- Job: lift the heavy end of a pool robot, where its gearmotor sits, so that it sinks level. About 7 N of net lift is needed, as high up as possible.
- Datum: the robot's centre, with heights above the tracks' underside. This end is the +Y end.
- Motor box: 82 mm wide, ends at Y 125, top at 153.5. Screw bosses beside it offer a rest at height 96.
- Drive nut and shaft: within 20 mm of the centreline, from Y 125 to the side wall, up to height 150.
- Side wall: inner face at Y 155.
- Two filter housings: from 54 mm off the centreline outward, up to Y 125, tops at height 151.
- Cable anchor: 68 mm wide, centred at Y 93, rising through the shell.
- Shell inside: an arch about 105 mm to each side, 221 mm high.
- Water pressure to 5 m depth; 20,000 a year.

Seven newtons need about 0.75 litre of something that never fills with water. I mould it in one piece from closed-cell foam: at about 0.05 g/cm3 the block's 760 cm3 weigh some 40 g and lift about 7 N.

The room is what the neighbours leave, so the block is a saddle. Its main leg stands between Y 108 and the side wall, rests at height 96 and fills the arch of the shell. One hollow clears the motor box, and a narrower one, 42 mm wide, clears the nut and shaft.

Two arms reach inward to Y 80 over the filter housings. Their underside is at 154 mm, 3 mm above the housings' tops. Between them a bay 114 mm wide leaves the cable anchor free.

The hollows for the motor box, the shaft and the filter housings open downward with slight draft, so a plain core forms them. The bay widens upward, and the upper half of the mould forms it. The shell traps the block, and it needs no fasteners.

The model, in build123d:

```python
"""Drive float. The larger float, over the gearmotor. The robot weighs 6 N in the water; less the lift of the cable's floats (2 N) and of 5 m of cable (0.5 N), it sinks level with 3.5 N. Drawn at the -Y end; half a turn about Z brings it to its place at +Y"""

import math
from build123d import *

DRAFT = 1.0
SLIGHT = 0.5
PULLEY_Z = 130
FRAME_IN_Y = 154.2
BOX_X = 41
BOX_Y = 125
BOX_HIGH = 153.5
FOAM_X = 54
FOAM_Y = 108
FOAM_Z = 96
FOAM_ARM_Y = 80
FOAM_ARM_Z = 154
FILTER_L = 240
SIDE = Plane.XZ                                 # x, z, and outward on the near side
CUT, COMMON = Mode.SUBTRACT, Mode.INTERSECT


def tan(degrees):
    return math.tan(math.radians(degrees))


def both(half):
    """A whole outline from its right half."""
    return [*half, *((-p[0], *p[1:]) for p in reversed(half) if p[0])]


def oblong(u0, u1, v0, v1, radius=0):
    return [(u0, v0, radius), (u1, v0, radius), (u1, v1, radius), (u0, v1, radius)]


def outline(corners, plane=Plane.XY, grow=0.0):
    """A sketch through corners (u, v, radius), grown outward on all sides."""
    spots = [Vector(c[0], c[1]) for c in corners]
    hand = math.copysign(1, sum(a.cross(b).Z for a, b in zip(spots, spots[1:] + spots[:1])))
    runs = []
    for k, spot in enumerate(spots):
        come, go = (spot - spots[k - 1]).normalized(), (spots[(k + 1) % len(spots)] - spot).normalized()
        turn = math.atan2(come.cross(go).Z, come.dot(go))
        left = Vector(-come.Y - go.Y, come.X + go.X).normalized()
        spot -= left * (hand * grow / math.cos(turn / 2))
        if len(corners[k]) > 2 and corners[k][2]:
            radius = max(corners[k][2] + grow * hand * math.copysign(1, turn), 0.4)
            back = radius * abs(math.tan(turn / 2))
            runs.append([spot - come * back, spot + left * math.copysign(radius / math.cos(turn / 2) - radius, turn), spot + go * back])
        else:
            runs.append([spot])
    edges = []
    for run, following in zip(runs, runs[1:] + runs[:1]):
        edges += [Edge.make_three_point_arc(*run)] if len(run) > 1 else []
        edges.append(Edge.make_line(run[-1], following[0]))
    return plane * Face(Wire(edges))


def slab(corners, plane, start, end, grow=0.0, mode=Mode.ADD):
    """The outline extruded between two heights over its plane."""
    return extrude(outline(corners, plane.offset(start), grow), end - start, dir=plane.z_dir, mode=mode)


def stack(plane, sections, mode=Mode.ADD):
    """A ruled loft through (height, corners, grow)."""
    return loft([outline(corners, plane.offset(height), grow) for height, corners, grow in sections], ruled=True, mode=mode)


def prism(corners, plane, start, end, draft=DRAFT, grow=0.0, mode=Mode.ADD):
    """The outline extruded with draft: it narrows toward its end."""
    return stack(plane, [(start, corners, grow), (end, corners, grow - abs(end - start) * tan(draft))], mode)


def float_hollows(top=BOX_HIGH + 1.5, mode=Mode.ADD):
    """An inner float straddles the motor box and the drive's nut and pin."""
    prism(oblong(-BOX_X - 1.2, BOX_X + 1.2, 0.4 - BOX_Y, -FOAM_Y + 10), Plane.XY, FOAM_Z - 1, top, SLIGHT, mode=mode)
    prism(oblong(-21, 21, -170, -FOAM_Y), Plane.XY, FOAM_Z - 1, PULLEY_Z + 21, mode=mode)


def filter_hollows(mode=Mode.ADD):
    for way in (-1, 1):
        prism(oblong(way * FOAM_X, way * 140, -FILTER_L / 2 - 6, 0), Plane.XY, FOAM_Z - 1, FOAM_ARM_Z, mode=mode)


FOAM_CROWN = [(98, FOAM_Z), (96.5, FOAM_ARM_Z), (86, 173), (72, 190), (54, 204.5), (30, 217), (0, 221)]

with BuildPart() as block:
    slab(both(FOAM_CROWN), SIDE, FOAM_ARM_Y - 1, FRAME_IN_Y + 0.4)
    prism(oblong(-110, 110, -FRAME_IN_Y - 0.4, -FOAM_ARM_Y), Plane.XY, FOAM_Z, 222, SLIGHT, mode=COMMON)
    prism(oblong(-FOAM_X - 3, FOAM_X + 3, -FOAM_Y, 0), Plane.XY, FOAM_Z, 222, -SLIGHT, mode=CUT)        # bay for the cable
    float_hollows(mode=CUT)
    filter_hollows(CUT)

result = block.part
```
